Two of these hold a tilting camera ball, one at each side. From the ball's centre, x runs outward along the tilt axis and z up to a crossbar.

The crossbar's end face is at x 30, 22 mm wide, from z 59.5 to 69, with M3 threads at y ±5.5, z 64 and a 4 mm lead hole between them. On one side a motor, 32 mm across, fills x 37 to 51. On the other a 20 mm axle ends at x 51 too. Both have four M2.5 threads on a 14 mm circle in that outer face, and leads come out at its centre.

The ball's radius is 56 mm out to x 35, and 57.5 mm within x ±23. A 5 mm peg on it, 28 mm from the axis, reaches x 40. It must stop 65° either side of straight down, against 0.15 N m.

Shield motor and leads. About 0.5 kg hangs here at 2 g. 80 a year.

One piece has to be bearing support, housing, tilt stop and lead duct, under only about 10 N. I sinter it from PA12, and one shape serves both sides.

A hollow dome starts at x 35.6, 0.6 mm outside the ball's band, and ends in a flat at x 56. Motor or axle bolts to its 4.6 mm thick end wall, with the screw heads sunk from outside.

A 22 mm wide arm rises from the dome's rim, clears the ball and butts against the crossbar. Two M3 screws hold it, with 4 mm of nylon under their heads.

Two 5 mm posts stand inside, on the peg's 28 mm circle. Peg and post touch with their centres 5 mm apart, which is 10.2° on that circle, so the posts stand at 75.2° either side of straight down. The stop force is 0.15 / 0.028 = 5.4 N.

A 3.2 mm wide channel takes the leads through the arm, and a second one turns them into the motor's centre.

The model, in CadQuery:

```python
"""Side cap."""

import math
import cadquery as cq

CLEAR = {2: 2.4, 2.5: 2.9, 3: 3.4, 4: 4.5, 5: 5.5}
GIMBAL_MOTOR_L = 14
GIMBAL_PCD = 14
ROLL_FACE = 72
TILT_FACE = 37
YOKE_HALF, YOKE_W, YOKE_SCREW = 30, 22, (5.5, 64)
CAP = [(35.6, 45.2), (46.5, 32.5), (56, 16.5)]  # x and radius of its rim, its flank and its flat
TILT_RANGE, STOP_R, STOP_D = (-35, 95), 28, 5
SIDES = (-1, 1)

STOP_GAP = math.degrees(2 * math.asin(STOP_D / (2 * STOP_R)))


def on_stop_circle(angle):
    """A point (y, z) about the tilt axis, at that angle from straight down."""
    return STOP_R * math.sin(math.radians(angle)), -STOP_R * math.cos(math.radians(angle))


def cap_dome(wall=0):
    (rim, _), _, (flat, _) = CAP
    flank = [(x, r - 1.3 * wall) for x, r in CAP]
    return (
        cq.Workplane("XY")
        .moveTo(*flank[0])
        .threePointArc(flank[1], flank[2])
        .lineTo(flat, 0)
        .lineTo(rim, 0)
        .close()
        .revolve(360, (0, 0, 0), (1, 0, 0))
    )


rim, base, top = CAP[0][0], TILT_FACE + GIMBAL_MOTOR_L, ROLL_FACE - 3

arm = (
    cq.Workplane("XZ", origin=(0, YOKE_W / 2, 0))
    .polyline([(rim, 30), (rim, 48), (YOKE_HALF, 54), (YOKE_HALF, top), (41, top), (46.5, 28)])
    .close()
    .extrude(YOKE_W)
    .edges(cq.selectors.NearestToPointSelector((41, 0, top)))
    .fillet(9)
    .edges(">Z and |X")  # the fillet runs on along the tangent outer edges
    .fillet(2)
)

# the tilt stops
stops = (
    cq.Workplane("YZ", origin=(rim + 0.6, 0, 0))
    .pushPoints([on_stop_circle(side * ((TILT_RANGE[1] - TILT_RANGE[0]) / 2 + STOP_GAP)) for side in SIDES])
    .circle(STOP_D / 2)
    .extrude(base - rim)
)
room = (
    cap_dome(1.6)
    .intersect(
        cq.Workplane("XY")
        .box(base - rim + 1, 120, 120, centered=(False, True, True))
        .translate((rim - 1, 0, 0))
    )
    .cut(stops)
)

part = cap_dome().union(arm).cut(room)

# four counterbored M2.5 holes on the gimbal motor's pattern, then the recess in the flat
part = (
    part.faces(">X")
    .workplane(origin=(0, 0, 0))
    .polarArray(GIMBAL_PCD / 2, 45, 360, 4)
    .cboreHole(CLEAR[2.5], 5, CAP[2][0] - base - 3)
    .faces(">X")
    .workplane(origin=(0, 0, 0))
    .circle(CAP[2][1] - 1.5)
    .cutBlind(-0.4)
)

# yoke screws
part = (
    part.copyWorkplane(cq.Workplane("YZ", origin=(YOKE_HALF + 16, 0, 0)))
    .pushPoints([(side * YOKE_SCREW[0], YOKE_SCREW[1]) for side in SIDES])
    .cboreHole(CLEAR[3], 6.2, 12)
)

# cable way
cable_way = (
    cq.Workplane("XZ", origin=(0, 1.6, 0))
    .polyline([
        (YOKE_HALF - 1, YOKE_SCREW[1] + 2),
        (YOKE_HALF - 1, YOKE_SCREW[1] - 2),
        (37.5, YOKE_SCREW[1] - 3),
        (38, 36),
        (42, 33),
        (40, YOKE_SCREW[1] + 1),
    ])
    .close()
    .extrude(3.2)
    .edges(cq.selectors.NearestToPointSelector((37.5, 0, YOKE_SCREW[1] - 3)))
    .fillet(4)
    .edges(cq.selectors.NearestToPointSelector((40, 0, YOKE_SCREW[1] + 1)))
    .fillet(7)
)
cable_slot = (
    cq.Workplane("XZ", origin=(0, 1.6, 0))
    .polyline([(base - 4, -3), (base + 3.6, -3), (base + 3.6, 14), (base - 4, 27)])
    .close()
    .extrude(3.2)
)

result = part.cut(cable_way).cut(cable_slot)
```
